A sweeping roller hangs between two arms, and this is the one that has to come off whenever the brush is changed; 200 a year. The datum is the arms' pivot. There a cross shaft of 25 mm, with two vertical flats 20 mm apart, ties both arms together. An M10 screw in the shaft's end holds the arm on.

The roller's axis is 231 mm behind the pivot and 102 below it. Its bearing housing has a 58 mm spigot and three M6 screws on a 74 mm circle. A lifting actuator pulls with up to 500 N on a shoulder screw with an M8 thread, 135 mm behind the pivot and 2 mm below it. Through the shaft it also lifts the other arm, which takes about 10 N m. The arm works in wet grit.

The arm must slide off sideways and go back at the same angle, so it sits on the shaft's flats without key or clamp. Its hole is 25.2 mm round, cut by two sides 20.1 mm apart. That is easy to pull off, and has little enough play to keep the roller level.

Strength is no problem. The actuator's 500 N at 135 mm makes 67 N m, but the arm turns about the pivot, so there only the 10 N m for the other arm bend it. The plate is about 62 mm high at the pivot, less the hole, so it sees some 2 MPa. If the roller is held fast, at most 28 N m bend the plate at the shoulder screw, where it is about 122 mm high: less than 2 MPa again. The thickness of 8 mm comes from the threads: M6 and M8 are tapped straight into the plate, so the housing's screws need no nuts.

Laser cutting S235 gives the outline and all the holes in one setting. Round the bearing a disc of 100 mm diameter leaves 21 mm of steel outside the 58.2 mm bore, enough for the three screws. The arm is powder-coated, with the shaft's hole, the bearing's bore and the threads plugged. A coat of 0.08 mm on each side would leave 19.94 mm between the hole's flat sides, and the arm would not go over the shaft's 20 mm. The bare hole is greased, so that it doesn't rust to the shaft.

The part in CadQuery (millimetres):

```python
"""Idler arm, in side view: x is rearward and y up. The origin is the machine's; the arms' pivot lies at (-20, 262)."""

import cadquery as cq

ROLLER_PIVOT = (-20, 262)
ROLLER_AT = (211, 160)
ROLLER_ARM_T = 8
ROLLER_ROD_PIN = (115, 260)

CROSS_FLATS = 20

outline = [(-48, 240), (ROLLER_AT[0] - 35, 130), (ROLLER_AT[0] + 30, 190), (130, 282), (-48, 290)]

arm = (
    cq.Workplane("XY")
    .polyline(outline)
    .close()
    .extrude(ROLLER_ARM_T)
    .edges("|Z")
    .filter(lambda e: e.Center().y > 200)
    .fillet(24)
)

# seat for the bearing housing
boss = cq.Workplane("XY").center(*ROLLER_AT).circle(50).extrude(ROLLER_ARM_T)
bore = cq.Workplane("XY").center(*ROLLER_AT).circle(58.2 / 2).extrude(ROLLER_ARM_T)
housing_screws = (
    cq.Workplane("XY")
    .center(*ROLLER_AT)
    .polarArray(37, 90, 360, 3)
    .circle(6 / 2)
    .extrude(ROLLER_ARM_T)
)

# seat for the cross shaft
cross_seat = (
    cq.Workplane("XY")
    .center(*ROLLER_PIVOT)
    .circle(12.6)
    .extrude(ROLLER_ARM_T)
    .intersect(
        cq.Workplane("XY")
        .center(*ROLLER_PIVOT)
        .rect(CROSS_FLATS + 0.1, 30)
        .extrude(ROLLER_ARM_T)
    )
)

rod_pin = cq.Workplane("XY").center(*ROLLER_ROD_PIN).circle(8 / 2).extrude(ROLLER_ARM_T)

result = arm.union(boss).cut(bore).cut(housing_screws).cut(cross_seat).cut(rod_pin)
```
